- Shoe on each end of a cargo drone's two landing skids. It grips the ground and keeps the steel off it.
- The skid is a painted steel tube, 30 mm outside, cut square. The nearest leg leaves 213 mm of its end free.
- The skid should ride at least 5 mm above flat ground.
- The craft weighs 135 kg on four feet, 330 N each, and touches down at 1 m/s. It may slide a little over gravel, grass or planks, in either direction.
- The foot stays on without tools or fasteners, and can be replaced on site.
- Sun, rain, frost.
- 400 a year.

The shoe has to stretch over the tube and stand weather, which points to moulded EPDM. A simple mould with one core pays at 400 a year.

The bore is 29 mm for a 30 mm tube. The rubber stretches by 3% and grips over 122 mm of length, so that nothing else is needed to hold it. The tube's cut end rests against 8 mm of rubber.

Outside it is 44 mm at the thickest, which holds the skid about 7 mm off the ground. Toward the mouth it tapers to 34 mm over 26 mm, and the closed end is rounded by 8 mm, so neither end digs in when the craft slides.

The body also narrows slightly, to 42 mm, toward the closed end. Its largest diameter is then a single line, where the mould can part.

CAD program (build123d, mm):

```python
"""Foot."""

from build123d import *

FOOT_D, FOOT_L, FOOT_END, FOOT_TAPER, FOOT_MOUTH, FOOT_BORE = 44, 130, 8, 26, 34, 29


def rods(plane, points, d, length):
    """Cylinders that stand on a plane: the cutters for a pattern of holes."""
    with BuildPart() as cutters:
        with BuildSketch(plane):
            with Locations(*points):
                Circle(d / 2)
        extrude(amount=length)
    return cutters.part


def drill(plane, points, d, length):
    add(rods(plane, points, d, length), mode=Mode.SUBTRACT)


def spun(profile, axis=Axis.Z):
    """The turned body of a profile of (diameter, length) corners."""
    with BuildPart() as body:
        with BuildSketch(Plane.XZ):
            Polygon(*[(d / 2, at) if axis == Axis.Z else (at, d / 2) for d, at in profile], align=None)
        revolve(axis=axis)
    return body.part


def foot_body():
    with BuildPart() as body:
        add(spun([(0, 0), (FOOT_MOUTH, 0), (FOOT_D, FOOT_TAPER), (FOOT_D - 2, FOOT_L), (0, FOOT_L)]))
        fillet(body.edges().group_by(Axis.Z)[-1], FOOT_END)
    return body.part


with BuildPart() as foot:
    add(foot_body())
    drill(Plane.XY, [(0, 0)], FOOT_BORE, FOOT_L - FOOT_END)

result = foot.part
```
